Closing the filler of a drone's chemical tank, this part is opened by a gloved hand at every refill. The datum is the neck's rim, a flat ring from 96 to 109 mm in diameter. The neck has an M114 x 3 outside thread from 4 to 19 mm below the rim, where the tank's shoulder begins. A flat rubber seal, 115.4 mm outside, 98 mm inside and 4 mm thick, must be squeezed by 0.6 mm and must not fall out when the tank is open. A vent valve with a 20 mm head snaps into an 8 mm hole in a 3 mm panel. The liquid's head is 0.025 bar at most. We order 200 a year.

Crop chemicals and a gloved grip point to polypropylene with ribs. The blank is moulded. Bore, seal recess and M114 x 3 thread are then cut on a lathe, which avoids an unscrewing mould at 200 a year.

The liquid lifts the cap with only about 20 N, but the seal pushes harder. It is squeezed by 15% on the 1,790 mm2 between 98 and 109 mm, which gives about 1 kN even in a firm rubber of 60 Shore A, with a modulus near 3.6 MPa. Over the 4.4 mm from the middle of that ring to the thread, this bends a 3 mm top to about 9 MPa. Polypropylene yields near 30 MPa, so the top is 3 mm thick, as the vent valve needs. The hand gives out first: with friction of 0.25 in the thread and 0.5 under the seal, 1 kN takes about 40 N m to turn, and a gloved hand has 10 N m at best. The seal must therefore be closed-cell EPDM sponge of the same size, not solid rubber. At 15% it presses with 0.05 MPa at most, or 90 N, which takes about 4 N m and is still far above the liquid's 0.025 bar. The skirt makes the cap 21 mm high. It ends 14.6 mm below the rim, clear of the shoulder, with 10.6 mm of thread engaged, or three and a half turns.

The seal lies in a groove 115.6 mm across and 4.5 mm wide, behind the smaller thread, which keeps it in when the cap is off. Thirty-six ribs bring the cap to about 125 mm across. The 8 mm vent hole is 36 mm off centre, so it opens inside the seal's 98 mm bore.

CAD program (CadQuery, mm):

```python
"""Filler cap. Its top face is z = 0; with the cap closed, the neck's rim lies at z = -6.4."""

import math
import cadquery as cq

NECK_THREAD = (114, 3, 19)
FILLER_D = 122
FILLER_H = 21
FILLER_T = 3
FILLER_RIBS = 36
SEAL_GROOVE = (115.6, 4.5)  # keeps the seal behind the cap's thread: diameter and width
VENT_UP, VENT_D = 36, 8


def tan(degrees):
    return math.tan(math.radians(degrees))


def revolved(profile):
    """A solid of revolution about z from its half section, as (radius, z)."""
    return cq.Workplane("XZ").polyline(profile).close().revolve(360, (0, 0, 0), (0, 1, 0))


def ribbed(profile, count, radius, low, high, rib):
    """A turned shape with half-round grip ribs, which taper toward the top."""
    cone = cq.Solid.makeCone(rib, rib - (high - low) * tan(1.5), high - low)
    ribs = (
        cq.Workplane("XY", origin=(0, 0, low))
        .polarArray(radius, 0, 360, count)
        .eachpoint(lambda loc: cone.moved(loc))
    )
    return revolved(profile).union(ribs)


FILLER_LIP = -FILLER_T - SEAL_GROOVE[1]
FILLER_ROOM = [(NECK_THREAD[0] / 2, -FILLER_H), (NECK_THREAD[0] / 2, FILLER_LIP), (SEAL_GROOVE[0] / 2, FILLER_LIP), (SEAL_GROOVE[0] / 2, -FILLER_T), (0, -FILLER_T)]

outside = [(0, 0), (FILLER_D / 2 - 4, 0), (FILLER_D / 2 - 1.8, -1), (FILLER_D / 2 - 0.6, -3.5), (FILLER_D / 2, -FILLER_H)]
cap = (
    ribbed(FILLER_ROOM + outside, FILLER_RIBS, FILLER_D / 2 - 0.5, -FILLER_H, -5, 1.8)
    .faces(">Z")
    .workplane(origin=(0, 0, 0))
    .pushPoints([(0, VENT_UP)])
    .hole(VENT_D)
)

result = cap
```
